When the jaws of a sack gripper open, each end of each jaw runs against a rubber stop. Your part holds that stop. There are four in a gripper, two of each hand, so 240 a year.

Use x along the jaw's shaft from the gripper's middle, and y outward from the shaft. A 30 mm wide beam lies over x = 100 to 130. The shaft's bearing block hangs under it, between y = -50 and 50, on two M6 screws at (115, ±38). The part is to be clamped between the two, and may take up to 10 mm of height. The stop has a 25 mm rubber face, looks down, and its M10 stud stands at (148, 36) with a nut on top. The jaw pushes it up with 1.0 kN at most.

The stop lies beside the beam, so the plate needs a tongue that reaches out from the clamped part. Flat plate does this, and a flat part turned over serves the other hand, so one drawing covers all four.

I use 8 mm 6061-T6, laser-cut and drilled. The clamped part covers the whole top of the bearing block, so the block sits square. The tongue runs out to x = 166, which leaves 12.5 mm of metal beyond the stud's 11 mm hole. Where the tongue begins, at x = 135, it is 56 mm wide, but the plate bends over the beam's edge, at x = 130 and 18 mm from the stud. Counting the tongue's width alone: 1,000 x 18 / (56 x 8² / 6) = 30 MPa. That is low for this alloy, and suits a load that comes at every cycle.

A 6 mm radius fills the inner corner, where a crack would start. The two clamping holes are 6.6 mm.

CAD program (FreeCAD, mm):

```python
"""Buffer plate."""

import FreeCAD as App
import Part
from FreeCAD import Vector
from math import sin, tan

METRIC = {3: (5.5, 3, 2.5, 0.5, 3.4), 4: (7, 4, 3, 0.7, 4.5), 5: (8.5, 5, 4, 0.8, 5.5), 6: (10, 6, 5, 1, 6.6), 8: (13, 8, 6, 1.25, 9),
          10: (16, 10, 8, 1.5, 11), 12: (18, 12, 10, 1.75, 13.5), 16: (24, 16, 14, 2, 17.5)}
BEAM = (30, 624, 50)
BEAM_X = 115
JAW_BLOCK = (30, 100, 79)
JAW_BLOCK_BOLTS = 38
BUFFER_PLATE_T = 8
SWING_X = 142
SWING_T = 12
JAW_BUFFER_OUT = 36


def outline(*corners):
    """A face from its corners: (x, y), or (x, y, radius) where it is rounded."""
    points, ends, edges = [Vector(c[0], c[1], 0) for c in corners], [], []
    for k, (corner, point) in enumerate(zip(corners, points)):
        radius = corner[2] if len(corner) > 2 else 0
        if not radius:
            ends.append((point,))
            continue
        back = (points[k - 1] - point).normalize()
        on = (points[(k + 1) % len(points)] - point).normalize()
        half = back.getAngle(on) / 2
        middle = (back + on).normalize()
        ends.append((point + back * (radius / tan(half)),
                     point + middle * (radius / sin(half) - radius),
                     point + on * (radius / tan(half))))
    for here, there in zip(ends, ends[1:] + ends[:1]):
        if len(here) == 3:
            edges.append(Part.Arc(*here).toShape())
        if (there[0] - here[-1]).Length > 1e-6:
            edges.append(Part.makeLine(here[-1], there[0]))
    return Part.Face(Part.Wire(edges))


def bored(shape, places, diameter):
    """Plain holes down the z of each place, right through."""
    return shape.cut([Part.makeCylinder(diameter / 2, 400, place - Vector(0, 0, 200)) for place in places])


BUFFER_X = SWING_X + SWING_T / 2

half, inner = JAW_BLOCK[1] / 2, BEAM_X - BEAM[0] / 2
plate = outline((inner, -half), (BEAM_X + 20, -half, 3), (BEAM_X + 20, 0, 6), (BUFFER_X + 18, 16, 6),
                (BUFFER_X + 18, half + 6, 6), (inner, half + 6)).extrude(Vector(0, 0, BUFFER_PLATE_T))
plate = bored(plate, [Vector(BEAM_X, y, 0) for y in (JAW_BLOCK_BOLTS, -JAW_BLOCK_BOLTS)], METRIC[6][4])
plate = bored(plate, [Vector(BUFFER_X, JAW_BUFFER_OUT, 0)], METRIC[10][4])

result = plate
Part.show(result)
```
